- The running surface of a free roller that helps wooden pallets onto a conveyor.
- From the roller's axis and middle: the hub is a plain aluminium cylinder, 40 diameter and 35 long. The pallet's underside passes 27 above the axis.
- The roller turns between two arms 36 apart; a wall stands 29 behind the axis, and a floor lies 28 below it.
- Up to 1.8 kN on one roller for a few seconds, at 0.17 m/s. Boards arrive slightly askew, with splinters and nail heads.
- 10 to 40 °C, dry.
- 2,400 a year.

Rough boards call for a tough, elastic cover that stays on its hub. I mould TPU straight onto the hub: it resists cuts, and the quantity pays for a mould. The hub has no grooves, so the grip depends on the bond, which must be proved by test.

The tyre is 7 mm thick, which brings it to a radius of 27 at the middle, level with the pallet's path. Towards each end it falls by 0.3 mm. A board that arrives askew then meets the middle first, and the load spreads as the tyre flattens. The outer edges are rounded by 3 mm so that splinters do not catch and lift them. Its ends are flush with the hub, which keeps the half millimetre to each arm.

CAD program (FreeCAD, mm):

```python
"""Roller tyre."""

import math

import FreeCAD as App
import Part
from FreeCAD import Vector

ROLLER_R = 27
ROLLER_W = 35
ROLLER_HUB_R = 20


def outline(*corners):
    """A polygon; a third number rounds that corner."""
    points = [Vector(c[0], 0, c[1]) for c in corners]
    bends = []
    for i, corner in enumerate(corners):
        p = points[i]
        if len(corner) < 3:
            bends.append((p, None, p))
            continue
        radius = corner[2]
        u = (points[i - 1] - p).normalize()
        v = (points[(i + 1) % len(points)] - p).normalize()
        half_angle = u.getAngle(v) / 2
        setback = radius / math.tan(half_angle)
        middle = p + (u + v).normalize() * (radius / math.sin(half_angle) - radius)
        bends.append((p + u * setback, middle, p + v * setback))
    edges = []
    for i, (start, middle, end) in enumerate(bends):
        edges.append(Part.LineSegment(bends[i - 1][2], start).toShape())
        if middle is not None:
            edges.append(Part.Arc(start, middle, end).toShape())
    return Part.Face(Part.Wire(edges))


def turned(*profile):
    """Revolves (radius, z) corners about z."""
    return outline(*profile).revolve(Vector(0, 0, 0), Vector(0, 0, 1), 360)


def make_roller_tyre():
    half = ROLLER_W / 2
    return turned((ROLLER_HUB_R, -half), (ROLLER_R - 0.3, -half, 3), (ROLLER_R, 0), (ROLLER_R - 0.3, half, 3), (ROLLER_HUB_R, half))


result = make_roller_tyre()
Part.show(result)
```
